Steel skirt panels cover the upper run of a crawler's tracks. They hang below the overhanging hull floor, and at each seam something has to carry the ends of two panels. One more on each side holds the long front panel at mid-length, by one column of its holes.

Datum: the floor's underside, at the seam. The panels are 4.8 mm thick and weigh up to 15 kg each. Their upper edges lie 4 mm below the floor, and their outer faces are flush with the hull's side. They have 11 mm holes 28 mm to each side of the seam, 78 and 195 mm down, for M10 x 16 button-head screws put in from outside. Nobody can reach behind with a spanner. The track and its sprocket come within 37 mm of the panels' inner face.

Brush and stumps catch the panels: one end must take 1 kN sideways at the lower edge, 360 mm down, without staying bent. Mud and spray. We need 120 a year.

With no access behind, the screws need threads in the hanger itself. A plate of 9.5 mm gives M10 nearly one diameter of thread, and a 16 mm screw ends less than 2 mm behind it.

The side load settles the rest. The weakest section is at the upper holes, where 62 mm of width remain and the lever is 360 - 78 = 282 mm: 282,000 / (62 x 9.53² / 6) = 300 MPa, under the 355 MPa of S355. Plate of half the thickness would see four times as much and fold.

The outline follows the four holes, with 13 mm from each centre to the edge, so the hanger is 82 mm wide and 208 mm long. The lower corners have a 13 mm radius and give brush less to catch on. The plate stays flat, well clear of the track, and its straight upper edge is welded to the floor, with a 4 mm fillet along each face. A larger one outside would hold the panels off. The side load puts 360,000 / (9.53 x 82 x 2.8) = 165 MPa on the fillets' throats, where S355 allows about 240.

It is laser-cut, holes included, then tapped.

CAD program (CadQuery, mm):

```python
"""Skirt hanger. x runs along the hull from the seam, y up from the ground; the floor's underside is at y = 1125."""

import cadquery as cq

T10 = 9.53

SPONSON_Z = 1125
SKIRT_ROWS = (930, 1047)
SKIRT_EDGE = 28

land = 13
half = SKIRT_EDGE + land
bottom = SKIRT_ROWS[0] - land

piece = (
    cq.Workplane("XY", origin=(0, bottom, 0))
    .box(2 * half, SPONSON_Z - bottom, T10, centered=(True, False, False))
    .edges("|Z and <Y")
    .fillet(land)
    .faces(">Z")
    .workplane(origin=(0, 0, 0))
    .pushPoints([(x, y) for x in (-SKIRT_EDGE, SKIRT_EDGE) for y in SKIRT_ROWS])
    .hole(10)
)

result = piece
```
